- A service socket sits behind a larger opening in a small vehicle's side wall. Design the part that closes the opening around the socket.
- Datum: x = 0 at the socket's middle, y = 0 at its mouth and positive inward, z = 0 on the steel base.
- Wall: inner face at y = -1.5, opening 14 x 14.5 mm centred at z = 41.4. The wall is lowered on last.
- USB-C socket: 8.94 x 3.26 mm, centred at z = 43.2, mouth at y = 0.
- Its circuit board: z 40 to 41.6, edge at y = 1.4. The board comes down from above 1.2 mm further inward, then moves out into place.
- Base: M3 threads at (±3.25, 8). A 9 mm pillar stands at (11.6, 10.5).
- A plug that misses the socket presses on this part.
- 150 a year; it meets dew and 70% ethanol.

The board's way in sets the thickness. While it is lowered, the socket's mouth is at y = 1.2, so a plate with its front at y = 0 must be thinner than that. I take 1 mm sheet, which also stays 0.4 mm clear of the board's edge. If a plug misses and pushes the plate back, that edge supports it.

The head is 22 mm square and overlaps the wall's opening by 4 mm at the sides and 3.75 mm above and below. It stands 1.5 mm behind the wall, which can be lowered past it. The cut-out leaves 0.6 mm round the socket, so the socket's position comes from the board alone.

A stem leads down to a 12 mm foot on the base. Both are 13 mm wide: enough for two 5.7 mm screw heads side by side, and 0.6 mm clear of the pillar.

One laser-cut blank with a single bend does all this without tooling. 5052-H32 takes the inside radius of 1 mm, where 6061-T6 tends to crack. It is anodised black.

CAD program (FreeCAD, mm):

```python
"""Port plate."""

import math

import FreeCAD as App
import Part
from FreeCAD import Vector

PORT_Z = 53.4
M3_CLEAR = 3.4
CORNER_R = 2
PCB_T = 1.6
WHEEL_R = 20
AXLE_SEAT = 8
BASE_TOP = WHEEL_R - AXLE_SEAT
LONG_POST = 40
BOARD_Z = BASE_TOP + LONG_POST
BOARD_TOP = BOARD_Z + PCB_T
USB_W = 8.94
USB_H = 3.26
USB_Z = BOARD_TOP + USB_H / 2
PORT_T, PORT_HEAD, USB_GAP, STEM_W, FOOT_L = 1, 22, 0.6, 13, 12
FOOT_HOLES = [(i * 3.25, 8) for i in (-1, 1)]


def rounded_plate(width, height, thickness, x, z):
    """An upright plate with rounded corners and its middle at x and z, from y = 0 to thickness."""
    box = Part.makeBox(width, thickness, height, Vector(x - width / 2, 0, z - height / 2))
    corners = [e for e in box.Edges if abs(e.Vertexes[0].Y - e.Vertexes[1].Y) > thickness / 2]
    return box.makeFillet(CORNER_R, corners)


def stand(thickness, head, x, z):
    """A square plate with its middle at x and z, on a stem whose foot is screwed to the base.

    This z counts from the floor; the solid's own z = 0 is on the base, BASE_TOP higher.
    """
    side = -STEM_W / 2
    top = z - BASE_TOP
    bend = 2 * thickness  # outer bend radius, and the y and z of the bend's centre
    outer = bend - bend * math.sqrt(0.5)
    inner = bend - thickness * math.sqrt(0.5)

    def line(a, b):
        return Part.LineSegment(Vector(side, *a), Vector(side, *b)).toShape()

    def arc(a, b, c):
        return Part.Arc(Vector(side, *a), Vector(side, *b), Vector(side, *c)).toShape()

    profile = Part.Wire([
        arc((0, bend), (outer, outer), (bend, 0)),
        line((bend, 0), (FOOT_L, 0)),
        line((FOOT_L, 0), (FOOT_L, thickness)),
        line((FOOT_L, thickness), (bend, thickness)),
        arc((bend, thickness), (inner, inner), (thickness, bend)),
        line((thickness, bend), (thickness, top)),
        line((thickness, top), (0, top)),
        line((0, top), (0, bend)),
    ])
    plate = Part.Face(profile).extrude(Vector(STEM_W, 0, 0))
    plate = plate.fuse(rounded_plate(head, head, thickness, x, top)).removeSplitter()
    for hole_x, hole_y in FOOT_HOLES:
        plate = plate.cut(Part.makeCylinder(M3_CLEAR / 2, thickness + 2, Vector(hole_x, hole_y, -1)))
    return plate


PORT_PLATE = (PORT_T, PORT_HEAD, 0, PORT_Z)

plate = stand(*PORT_PLATE)
usb_opening = rounded_plate(USB_W + 2 * USB_GAP, USB_H + 2 * USB_GAP, PORT_T, 0, USB_Z - BASE_TOP)

result = plate.cut(usb_opening).removeSplitter()
Part.show(result)
```
